- One of the legs on which an 8 kg drone lands; it also houses an antenna.
- Datum: point P on the leg's axis, just inside the belly; the skin's outer face crosses the axis 4.4 mm below P. The foot's end lies 83.7 mm from P, running down, 38.5 mm outward and 10 mm forward for every 76.5 mm of drop.
- The belly skin under the leg is mostly one face, which rises outward at about 33° from level, facing 26° forward of square. Three more faces meet it there: the flat bottom, 9 mm below P, and a front and a side face, which rise at the same 33° straight forward and straight outward. At P's height these two lie 14.6 mm ahead of P and 12.1 mm outboard of it. The leg must meet all four closely.
- Two 2.9 mm thread-forming screws come from inside the belly, parallel to the axis, 8.8 mm ahead of it and behind it.
- A metal prong on the axis, 4.8 mm thick, enters from above and takes the sideways bending. It reaches 7.1 mm outboard of the axis at 4 mm below P; inboard it reaches 7.0 mm at 6 mm below P and 6.5 mm at its tip, 26 mm below P.
- Antenna: 40 x 6 x 1.6 mm, on the inside of the outboard wall.
- Rubber foot pad: 18 x 15 mm, with a snap barb whose neck is 5.1 mm thick and 2.2 mm long.
- Load: 160 N upward at the foot. Wet grass, -20 to 50 °C.
- 500 a year.

An antenna inside means the leg cannot be metal. Glass-filled nylon is stiff, tough and lets radio through, and a hollow moulding leaves room for antenna and prong.

The leg grows from 18 x 15 mm at the foot to 25.2 x 18.6 mm at the belly, where bending is greatest. That taper is also the draft for a straight pull. The foot lands about 36 mm outboard of the joint, so 160 N gives 5.8 N m. Over a section modulus of about 850 mm³ that is 7 MPa.

Walls are 2.2 mm, which suits the barb's neck and lets the prong bear on both sides of the hollow. Behind the shallow panel in the outboard face 1.8 mm is left. The prong takes the sideways bending, because both screws lie in the fore-and-aft plane and have little lever against it. Each screw has a 6 mm boss with a pilot hole.

The upper end is cut to the belly's skin, so it seats without rocking. A 5 mm hole in the foot takes the barb.

CAD program (build123d, mm):

```python
"""Right belly leg."""

import math
from functools import cache
from build123d import *

WALL = 2.0
DEEP_DRAFT = 0.55
INSIDE_R = WALL / 2
SIDES = (-1, 1)  # left, right
BIG_PILOT = 2.3
BIG_BOSS = 6.0
HALF, CHINE, SEAM = 54.5, 87, 208
NOSE_X, TAIL_X, SILL_X, SILL_Z = -224, 108, 122, 96
CHIN, KNEE, THROAT, LIP = (-99, CHINE), (-106, 131), (-155, 195), (NOSE_X, 210)  # the underside, in x and z
SEAM_RISE_X, NOSE_SEAM = -120, 225
CHEEK_X, CHIN_HALF = -71, 41
NOSE_CHAMFER = (11, 7)
FLOOR = CHINE + WALL
KEEL = [(CHIN[0], CHIN_HALF), (CHEEK_X, HALF), (70, HALF)]
KEEL_Z, KEEL_INSET, WING_Z, WING_INSET = 71, 22, 74.5, 9
WING = [(43.4, 53), (85, 98.5), (99, 98.5), (123.5, 82)]
LEG_TOP, LEG_FOOT, LEG_SECTION, LEG_SCREW = (-76, 34, 80), (-86, 72.5, 3.5), (26, 19), 8.8
FOOT_SECTION, PAD_T, LEG_WALL = (18, 15), 2.5, 2.2
LEG_PANEL = (10, 8, 0.4)


def tan(degrees):
    return math.tan(math.radians(degrees))


def whole(half):
    """An outline from its right half."""
    return [*[(p[0], -p[1], *p[2:]) for p in half], *half[::-1]]


def outline(points, radius=0):
    """A polygon; a point's third number is the radius of its corner."""
    with BuildSketch() as sketch:
        with BuildLine():
            Polyline(*[tuple(p[:2]) for p in points], close=True)
        make_face()
        for p in points:
            if r := (p[2] if len(p) > 2 else radius):
                fillet(sketch.vertices().sort_by_distance((*p[:2], 0))[0], r)
    return sketch.face()


def inset(points, by):
    """The polygon with each side moved inward; by is one size, or one for each side."""
    spots = [Vector(*p[:2]) for p in points]
    sides = [(b - a).normalized() for a, b in zip(spots, spots[1:] + spots[:1])]
    turn = math.copysign(1, sum(a.cross(b).Z for a, b in zip(spots, spots[1:] + spots[:1])))
    by = by if isinstance(by, list) else [by] * len(spots)
    moved = [p + (sides[i] * by[i - 1] - sides[i - 1] * by[i]) * (turn / sides[i - 1].cross(sides[i]).Z) for i, p in enumerate(spots)]
    return [(m.X, m.Y, *p[2:]) for m, p in zip(moved, points)]


def rounded(width, height, radius, at=(0, 0)):
    return outline([(at[0] + i * width / 2, at[1] + j * height / 2) for i, j in ((-1, -1), (1, -1), (1, 1), (-1, 1))], radius)


def across_both(right, radius=0):
    """A section from the (y, z) corners of its right half."""
    return outline([*right, *[(-p[0], *p[1:]) for p in right[::-1]]], radius)


def level(z):
    return Plane.XY.offset(z)


def station(x):
    """Sketch coordinates are y and z."""
    return Plane.YZ.offset(x)


def flank(y):
    """Sketch coordinates are x and z."""
    return Plane.XZ.offset(-y)


def prism(face, plane, start, end):
    """The sketch extruded between two levels, stations or flanks."""
    return Solid.extrude(plane(start) * face, plane(end).origin - plane(start).origin)


def lofted(plane, sections, ruled=True):
    """A loft through (place, sketch) pairs."""
    return Solid.make_loft([(plane(place) * face).outer_wire() for place, face in sections], ruled)


def block(x, y, z):
    return prism(outline([(x[0], y[0]), (x[1], y[0]), (x[1], y[1]), (x[0], y[1])]), level, *z)


def peg(at, way, diameter, length, draft=0.0):
    """A boss or a hole from a point along a way; draft widens it as it goes."""
    plane = Plane(Vector(at), z_dir=Vector(way))
    if draft:
        return Solid.make_cone(diameter / 2, diameter / 2 + length * tan(draft), length, plane)
    return Solid.make_cylinder(diameter / 2, length, plane)


def cut(shapes):
    add(shapes, mode=Mode.SUBTRACT)


def on_level(edges, *heights):
    """The edges that lie wholly at one of these heights."""
    return [edge for edge in edges if any(all(abs((edge @ t).Z - z) < 0.01 for t in (0, 0.5, 1)) for z in heights)]


def facing(at, way, x_dir=None):
    """A place whose z points along way."""
    return Plane(Vector(at), x_dir=x_dir, z_dir=Vector(way)).location


UP = (0, 0, 1)
DOWN = (0, 0, -1)
RIGHT = (0, 1, 0)
CHEST_ANGLE = math.degrees(math.atan2(THROAT[1] - KNEE[1], KNEE[0] - THROAT[0]))


def chest_x(z, ahead=0.0):
    """Where a plane that lies parallel to the chest, so far ahead of it, passes the height z."""
    return KNEE[0] - (z - KNEE[1]) / tan(CHEST_ANGLE) - ahead / math.sin(math.radians(CHEST_ANGLE))


def belly_leg_at(side):
    """Origin at the leg's lower end, z up along it."""
    top, foot = (Vector(x, side * y, z) for x, y, z in (LEG_TOP, LEG_FOOT))
    along = (top - foot).normalized()
    return facing(foot + along * PAD_T, along, Vector(RIGHT).cross(along))


LEG_L = math.dist(LEG_TOP, LEG_FOOT) - PAD_T
LEG_SEATS = [(-LEG_SCREW, 0, LEG_L + 1.7), (LEG_SCREW, 0, LEG_L - 1)]  # under the heads of a belly leg's screws


@cache
def hull(wall=0.0):
    """The main body's skin; with a wall, the room inside it, which is open above and at both ends."""
    past = 30 * bool(wall)
    profile = [(SILL_X, CHINE), CHIN, KNEE, THROAT, LIP, (NOSE_X, 250), (SILL_X, 250)]
    across = [(HALF - wall + (z - SEAM) * tan(DEEP_DRAFT) * bool(wall), z) for z in (60, 290)]
    slope = (LIP[1] - THROAT[1]) / (THROAT[0] - LIP[0])
    wide, high = NOSE_CHAMFER
    bilge = [(x, THROAT[1] + (THROAT[0] - x) * slope + 1.2 * wall - 0.3) for x in (-270, -110)]
    bilge = [(x, across_both([(HALF - wide, z, 14), (HALF + 0.3 - wall, z + high, 9), (HALF + 0.3, 300)])) for x, z in bilge]
    nose = prism(outline([(chest_x(150, -wall), 150), (chest_x(260, -wall), 260), (-260, 260), (-260, 150)]), flank, -80, 80)
    with BuildPart() as skin:
        add(prism(outline(inset(profile, [wall] * 4 + [-past] * 3)), flank, -60, 60) & prism(across_both(across), station, -300, 200))
        cut(nose - lofted(station, bilge))
        for s in SIDES:  # the cheeks run from the knee to the chine
            a, b, c = Vector(CHEEK_X, s * HALF, CHINE), Vector(KNEE[0], s * HALF, KNEE[1]), Vector(CHIN[0], s * CHIN_HALF, CHINE)
            cheek = Plane(a, z_dir=(c - a).cross(b - a) * s).offset(-wall)
            cut(peg(cheek.origin, cheek.z_dir, 170, 40))
        if wall == WALL:
            fillet([edge for edge in skin.edges() if edge.bounding_box().max.Z < SEAM and abs(edge.center().Y) > 1 or on_level([edge], FLOOR)], INSIDE_R)
        if not wall:
            cut([prism(above_seam(), flank, -60, 60), block((TAIL_X, 200), (-60, 60), (SILL_Z, 260))])
    return skin.part


def above_seam(gap=0.0):
    return Pos(0, gap) * outline([(NOSE_X - 20, NOSE_SEAM), (NOSE_X, NOSE_SEAM), (SEAM_RISE_X, SEAM), (200, SEAM), (200, 300), (NOSE_X - 20, 300)])


@cache
def belly_skin(wall=0.0):
    """The keel and the wings under the rear hinges; with a wall, the room inside them."""
    keel = [(CHINE + wall, wall), (CHINE - 1.5 + wall / 2, wall + 0.05), (KEEL_Z + wall, KEEL_INSET + wall / 3)]
    wing = [(CHINE + wall, wall), (CHINE - 4.5 + wall / 2, wall + 0.1), (WING_Z + wall, WING_INSET + wall / 2)]
    with BuildPart() as skin:
        for plan, rows, corner in ((KEEL, keel, 0), (WING, wing, 4)):
            pan = lofted(level, [(z, outline(inset(whole(plan), by), corner)) for z, by in rows])
            add(pan.fillet(INSIDE_R, on_level(pan.edges(), *[z for z, _ in rows[1:]])) if wall >= WALL else pan)
    return skin.part


def leg_body(top, shift, length, wall=0.0):
    """A tapered leg from its lower end at z = 0 upward; with a wall, its hollow."""
    return lofted(level, [(wall, rounded(*[v - 2 * wall for v in FOOT_SECTION], 3.5 - wall)), (length, rounded(*[v - 2 * wall for v in top], 4 - wall, (shift, 0)))])


def make_left_belly_leg():
    with BuildPart() as leg:
        add(leg_body(LEG_SECTION, 0, LEG_L + 4))
        cut(leg_body(LEG_SECTION, 0, LEG_L + 4, LEG_WALL))
        for x, _, _ in LEG_SEATS:
            add(peg((x, 0, LEG_L + 4), DOWN, BIG_BOSS, LEG_L + 3, DEEP_DRAFT) & leg_body(LEG_SECTION, 0, LEG_L + 4, 1))
            cut(peg((x, 0, LEG_L + 4), DOWN, BIG_PILOT + 0.2, 40, -DEEP_DRAFT))
        cut([belly_leg_at(-1).inverse() * above for above in (belly_skin(), hull())])
        cut(peg((0, 0, 0), UP, 5, WALL + 1))
        wide, margin, deep = LEG_PANEL  # it runs out at the foot
        flanks = [(z, (FOOT_SECTION[1] + (LEG_SECTION[1] - FOOT_SECTION[1]) * z / (LEG_L + 4)) / 2) for z in (0, LEG_L - margin)]
        cut(lofted(level, [(z, rounded(wide - 2 * z * tan(DEEP_DRAFT), 2, 0, (0, deep - 1 - y))) for z, y in flanks]))
    return leg.part


with BuildPart() as leg:
    mirror(make_left_belly_leg(), Plane.XZ)

result = leg.part
```
